We need the piece that joins a levelling foot to a wheeled steel stand. The stand's lower rail is a box tube 30 mm wide, with its underside 195 mm above the floor. A cross rail of the same width meets it from behind at the foot's position. The foot's axis lies 5 mm behind the rail's centre line.

The foot is bought: it has an M16 stem whose tip stands 140 mm above the floor when the pad just touches. A lock nut 15 mm high goes on the stem under your piece. For rolling, the foot must screw up at least 10 mm clear of the floor. Parked, two diagonal feet may carry everything, so allow 1,250 N on one. It's used indoors and gets wiped down. We need 400 a year.

The stem ends 55 mm below the rail, so the piece has to reach down to it and hold a long thread. I turn it from S235 bar, 50 mm in diameter and 95 mm long, and weld its top under the rails. At 50 mm it is wider than the 30 mm rail and also lies under the cross rail, so both can be welded to it.

Its lower end is then 100 mm above the floor, and 40 mm of the stem is in the thread. The M16 hole is 55 mm deep, which leaves 15 mm for screwing the foot up, less the tap's run-out. The 10 mm for rolling need full thread to a depth of 50 mm, so I finish it with a bottoming tap: its lead of 2 threads takes 4 of the last 5 mm. The top 40 mm stays solid and keeps the welding heat away from the thread. 1,250 N is little for 40 mm of M16. The lower rim has a 2 mm chamfer. Powder coating follows the welding, with the thread plugged.

CAD program (FreeCAD, mm):

```python
"""Jack sleeve. z = 0 is its lower end, 100 mm above the floor."""

import FreeCAD as App
import Part
from FreeCAD import Vector

JACK_D, JACK_L = 50, 95


def make_jack_sleeve():
    r = JACK_D / 2
    sleeve = Part.makeCylinder(r, JACK_L)
    sleeve = sleeve.makeChamfer(2, [e for e in sleeve.Edges if e.CenterOfMass.z < 0.1])
    sleeve = sleeve.makeChamfer(1, [e for e in sleeve.Edges if e.CenterOfMass.z > JACK_L - 0.1])
    return sleeve.cut(Part.makeCylinder(8, 55, Vector(0, 0, 0)))


result = make_jack_sleeve()
Part.show(result)
```
